Soldering leaves the contact pads under a probe head at slightly different heights from card to card. We need a part that sets the head's height above them, chosen at assembly. The nominal correction is 0.2 mm and cards will need 0.1 to 0.4 mm.

It is clamped between two ground steel faces, 68 and 70 mm across. Measured from their common axis:
- Four M1.6 screws pass on a 30 mm radius, at 0°, 90°, 180° and 270°.
- Two 2 mm locating pins pass at (±30.5, −6).
- A guide plate, 53 mm across, passes through the middle and must not be touched.

The clamped faces must stay parallel to a few micrometres. Temperature 15 to 85 °C. One goes in each card, 100 cards a year, plus the other thicknesses for choice.

Rolled shim stock already has the even thickness that this job needs, so I have the shim photo-etched from 304 and leave its faces alone. A laser would leave a burr of some hundredths along the edges, and the clamped faces would ride on it. The nominal one is 0.2 thick. The same outline, etched from other stock, gives the rest of the range.

- **Outline:** 68 across, to match the smaller face.
- **Window:** 54 square, which clears the guide plate by 0.5 at its closest.
- **Window corners:** radius 18. This leaves a rim 3.3 wide on the diagonals. With a radius of 10 the corners would cut right through the rim.
- **Holes:** all six are 2.6. The pins locate the head, not the shim, so 0.3 of play round them keeps a thin edge from being caught and creased. Between a screw hole and the window 1.7 of metal remains.

The part in CadQuery (millimetres):

```python
"""Head shim."""

from math import cos, radians, sin
import cadquery as cq


def ring_of(radius, count, start=0):
    angles = [radians(start + 360 * k / count) for k in range(count)]
    return [(radius * cos(a), radius * sin(a)) for a in angles]


HEAD_D = 68
HEAD_SCREWS = ring_of(30, 4)
HEAD_DOWELS = [(30.5, -6), (-30.5, -6)]
SHIM_T, SHIM_WINDOW, SHIM_HOLE = 0.2, (54, 54, 18), 2.6  # picked from 0.1 to 0.4 to suit the contact pads' height

length, width, corner_r = SHIM_WINDOW
window = cq.Workplane("XY").rect(length, width).extrude(SHIM_T).edges("|Z").fillet(corner_r)

shim = (
    cq.Workplane("XY")
    .circle(HEAD_D / 2)
    .extrude(SHIM_T)
    .cut(window)
    .faces(">Z")
    .workplane(origin=(0, 0, 0))
    .pushPoints(HEAD_SCREWS + HEAD_DOWELS)
    .hole(SHIM_HOLE)
)

result = shim
```
